A steel pinion in a servo turns on a fixed, hardened and ground pin of 1.99 mm. It needs a bearing surface between the two, one per servo, 20,000 a year.

With z = 0 at the pinion's lower end, its bore is 3.00 mm and 5.4 mm long. At the bottom the bore opens into a recess 4 mm across and 0.4 mm deep. A second gear on the same pin turns much faster, with its steel end face, 4.2 mm across the teeth, at z = −0.05, and may rub there.

At stall the tooth forces press the pinion on the pin with about 255 N. The pinion makes up to 230 rpm, back and forth, in grease. Play on the pin shows up as lost motion at the output, so keep it small.

Steel on steel would gall at this slow, reversing motion, so the sleeve is phosphor bronze, turned from bar and reamed.

The shank is 3.02 mm, pressed into the pinion by 0.02 mm, and it turns with the pinion. The bore is 2.00 mm, which leaves 0.01 mm on the pin. Pressing narrows it, so a reamer goes through once more afterwards.

It runs the full 5.4 mm to spread the load. At stall the mean pressure is 255 / (2 × 5.2) = 25 MPa, allowing for the countersink at the mouth. The wall is 0.5 mm.

A flange, 3.8 mm across and 0.43 mm thick, fills the recess and stands 0.03 mm proud of the pinion. It sets the depth of pressing and gives the faster gear bronze to rub on. A flange level with the pinion would not keep steel off steel: the faster gear's teeth reach 0.1 mm a side past the recess and could rub on the pinion itself. Of the 0.05 mm gap to the faster gear, 0.02 mm is left.

The part in CadQuery (millimetres):

```python
"""Third sleeve."""

import cadquery as cq

LEAD_IN = 0.3
BORE_CHAMFER = 0.2
THIRD_PINION_L = 5.4
MIDDLE_BORE_D = 2
TAPER = 0.15
SLEEVE_D = 3
SLEEVE_PRESS = 0.02
SLEEVE_FLANGE_D = 3.8
SLEEVE_FLANGE_T = 0.4  # within the pinion's recess
SLEEVE_PROUD = 0.03  # the flange stands out below z = 0, to keep the faster gear off the pinion


def turned(points):
    """A solid of revolution about Z from (radius, z) points."""
    return cq.Workplane("XZ").polyline(points).close().revolve(360, (0, 0, 0), (0, 1, 0))


def bush_outline(d, length, flange_d, flange_t):
    """The turned outline (radius, z) of a flanged bush, from its leading end down to the flange."""
    return [(d / 2 - TAPER, length), (d / 2, length - LEAD_IN), (d / 2, flange_t), (flange_d / 2, flange_t)]


bore = MIDDLE_BORE_D
d = SLEEVE_D + SLEEVE_PRESS
length = THIRD_PINION_L
flange_d = SLEEVE_FLANGE_D
flange_t = SLEEVE_FLANGE_T

result = (
    turned([(0, length), *bush_outline(d, length, flange_d, flange_t), (flange_d / 2, -SLEEVE_PROUD), (0, -SLEEVE_PROUD)])
    .faces("<Z")
    .workplane()
    .cskHole(bore, bore + 2 * BORE_CHAMFER, 90)
)
```
